We need 1,200 a year of the cover that closes the motor end of a 40 mm square gearhead and centres the motor's adapter plate, which has a 34.5 mm bore at least 2.5 mm deep and four M3 screws on a 46 mm circle. From the face where the adapter seats, going inward: a 19 x 28 x 3 mm shaft seal lies at the front, two M3 x 4 set screws in the input hub at 3.5 mm must be reached by a key from outside, a 12 x 21 x 5 mm bearing that takes 50 N both ways ends at 11.6 mm, the housing's 38 mm bore starts at 6.7 mm, and a ring gear's face lies at 12.5 mm. Six M2 screws on a 34.5 mm circle, at 30° and every 60°, arrive through that face and end at 5.5 mm, a 2 mm dowel at 0° ends at 9 mm, a 29.5 x 0.8 mm O-ring seals the face, and the turning cam starts at 13 mm, with a 15 mm nose from 12.2 mm.

Motor and bearing must share one axis, so the 34.5 mm boss and the bearing seat are bored in one chucking. The piece is turned from square 6061-T6 bar, milled, tapped and anodised.

The bearing goes in from the front against a shoulder, and a snap ring in a 22 mm groove holds it. The shoulder is 0.6 mm thick at its thinnest; 50 N over π × 21 × 0.6 mm² is only 1.3 MPa.

The spigot fills the housing's bore and presses on the ring gear. Its threads start 2.5 mm down, which leaves the M2 screws 4.5 mm of engagement. Inside the O-ring's groove, the face is set back 0.3 mm to stand 0.8 mm from the cam, and a groove 2.5 mm deep stores grease.

An M4 hole in one side, at the height of the set screws, lets the key in. Its 3.3 mm core also passes an M3 screw, and a plug closes it.

CAD program (build123d, mm):

```python
"""Input flange."""

from math import cos, radians, sin, tan
from build123d import *

FRAME = 40
CORNER = 2
CORNER_PCD = 46  # size 11 mount, and that of a 40 mm servomotor
CORNER_ANGLES = (45, 135, 225, 315)
INPUT_FLANGE_T = 6.5
BOSS_D, BOSS_H = 34.5, 2
EDGE = 0.5
ADAPTER_M = 3  # tapped through for the motor's adapter
LEAD = 0.3  # lead-in chamfer
SEAT_D = 38  # H6 at both ends of the housing
PILOT_PLAY = 0.01  # the spigot's diameter is drawn this much under the housing's bore
PILOT_D = SEAT_D - PILOT_PLAY
GREASE_D, GREASE_W, GREASE_DEPTH = 25.3, 2.5, 2.5  # room for grease next to the cam
CAM_ROOM = 0.3  # the face inside the grease room is set back, to clear the cam when braking thrusts it toward this face
STACK_PCD = 34.5
STACK_M, STACK_HOLE, STACK_THREAD = 2, 2.2, 5.2
FLANGE_SCREW_ANGLES = range(30, 390, 60)
FLANGE_THREAD_SUNK = 2.5
DOWEL_CLEAR_D = 2.1
DOWEL_ROOM = 0.5
FRAME_DOWEL_L = 12
FRAME_DOWEL_SUNK = 3
FRAME_DOWEL_ANGLE = 0
O_RING_D, O_RING_CORD = 29.5, 0.8
GLAND_W, GLAND_DEPTH = 1.2, 0.63
GLAND_D = O_RING_D + O_RING_CORD + 0.1
PLUG_M = 4
PLUG_THREAD = 5.4
PLUG_ANGLE = 180
SPLINE_W = 5.5
HUB_SUNK = 0.25
SEAL_D = 28
SEAL_W = 3
SET_Y = 3.5
THROAT_D, THROAT_L = 19, 0.9
BEARING_Y = 6.6
BEARING_D = 21
BEARING_W = 5
SNAP_GROOVE_W = 1.1
BORE_GROOVE_D = 22
PITCH = {2: 0.4, 3: 0.5, 4: 0.7}
DRILL_POINT = 140
HUB_Y = HUB_SUNK - BOSS_H
SEAL_SEAT_Y = HUB_Y + SEAL_W
SNAP_Y = BEARING_Y - SNAP_GROOVE_W
THROAT_Y = BEARING_Y + BEARING_W
SPLINE_Y = THROAT_Y + THROAT_L
CAM_ROOM_Y = SPLINE_Y - CAM_ROOM
FLANGE_DOWEL_DEPTH = FRAME_DOWEL_L - FRAME_DOWEL_SUNK - SPLINE_W + DOWEL_ROOM
UP = (Align.CENTER, Align.CENTER, Align.MIN)
DOWN = (Align.CENTER, Align.CENTER, Align.MAX)


def polar(d, angle):
    return d / 2 * cos(radians(angle)), d / 2 * sin(radians(angle))


def on_circle(d, angles, z, facing=1):
    """Places on a bolt circle, on a face that looks along +z or -z."""
    return Locations(*[Plane((*polar(d, a), z), x_dir=(1, 0, 0), z_dir=(0, 0, facing)).location for a in angles])


def half_section(*corners):
    """The half section of a round piece, through corners given as (diameter, z)."""
    return Plane.XZ * Face(Wire.make_polygon([(d / 2, z) for d, z in corners]))


def rims(part, *corners):
    """The round edges about the axis at these (diameter, z)."""
    circles = part.edges().filter_by(GeomType.CIRCLE)
    return [e for e in circles for d, z in corners if abs(e.radius - d / 2) < 1e-4 and (e.arc_center - Vector(0, 0, z)).length < 1e-4]


def point_length(d):
    return d / 2 / tan(radians(DRILL_POINT / 2))


def blind_hole(d, depth, drill, drilled, mouth=0):
    """A hole down from z = 0: d to its depth, the drill's size below that, and the drill's point."""
    rim = [(d + 2 * mouth, 0), (d, -mouth)] if mouth else [(d, 0)]
    section = half_section((0, 0), *rim, (d, -depth), (drill, -depth), (drill, -drilled), (0, -drilled - point_length(drill)))
    return Solid.revolve(section, 360, Axis.Z)


def tap_drill_depth(m, thread):
    return thread + 2 * PITCH[m]


def tapped_hole(m, thread, mouth=0):
    return blind_hole(m, thread, m - PITCH[m], tap_drill_depth(m, thread), mouth)


def drilled_hole(d, depth):
    return Solid.revolve(half_section((0, 0), (d, 0), (d, -depth), (0, -depth - point_length(d))), 360, Axis.Z)


def frame_square(z):
    with BuildSketch(Plane.XY.offset(z)) as square:
        Rectangle(FRAME, FRAME)
        chamfer(square.vertices(), CORNER)
    return square.sketch


def face_groove(d, width, depth, z):
    """The section of a round groove in a face that looks along +z."""
    inner, outer, floor = d - width, d + width, z - depth
    return half_section((inner, z), (outer, z), (outer, floor), (inner, floor))


with BuildPart() as flange:
    extrude(frame_square(0), INPUT_FLANGE_T)
    Cylinder(BOSS_D / 2, BOSS_H, align=DOWN)
    Cylinder(PILOT_D / 2, SPLINE_Y, align=UP)
    # Seats of the seal, the snap ring and the bearing, all bored with the boss
    revolve(half_section((0, -BOSS_H), (SEAL_D, -BOSS_H), (SEAL_D, SEAL_SEAT_Y), (BEARING_D, SEAL_SEAT_Y), (BEARING_D, SNAP_Y), (BORE_GROOVE_D, SNAP_Y),
                         (BORE_GROOVE_D, BEARING_Y), (BEARING_D, BEARING_Y), (BEARING_D, THROAT_Y), (THROAT_D, THROAT_Y), (THROAT_D, SPLINE_Y),
                         (0, SPLINE_Y)), mode=Mode.SUBTRACT)
    chamfer(rims(flange, (BOSS_D, -BOSS_H), (SEAL_D, -BOSS_H)), EDGE)
    chamfer(rims(flange, (PILOT_D, SPLINE_Y), (BEARING_D, SEAL_SEAT_Y)), LEAD)
    with on_circle(CORNER_PCD, CORNER_ANGLES, 0):
        Hole(ADAPTER_M / 2)
    # Room for the cam, grease room, O-ring groove, threads and dowel hole in the spigot's face
    with Locations((0, 0, CAM_ROOM_Y)):
        Cylinder(GREASE_D / 2, CAM_ROOM, align=UP, mode=Mode.SUBTRACT)
    revolve(face_groove(GREASE_D, GREASE_W, GREASE_DEPTH, SPLINE_Y), mode=Mode.SUBTRACT)
    revolve(face_groove(GLAND_D, GLAND_W, GLAND_DEPTH, SPLINE_Y), mode=Mode.SUBTRACT)
    with on_circle(STACK_PCD, FLANGE_SCREW_ANGLES, SPLINE_Y):
        add(tapped_hole(STACK_M, FLANGE_THREAD_SUNK + STACK_THREAD), mode=Mode.SUBTRACT)
        add(drilled_hole(STACK_HOLE, FLANGE_THREAD_SUNK), mode=Mode.SUBTRACT)
    with on_circle(STACK_PCD, [FRAME_DOWEL_ANGLE], SPLINE_Y):
        add(drilled_hole(DOWEL_CLEAR_D, FLANGE_DOWEL_DEPTH), mode=Mode.SUBTRACT)
    # Plugged way for the hub's set screws and their key
    with Locations(Plane((*polar(FRAME, PLUG_ANGLE), SET_Y), z_dir=(*polar(2, PLUG_ANGLE), 0))):
        add(blind_hole(PLUG_M, PLUG_THREAD, PLUG_M - PITCH[PLUG_M], FRAME / 2), mode=Mode.SUBTRACT)

result = flange.part
```
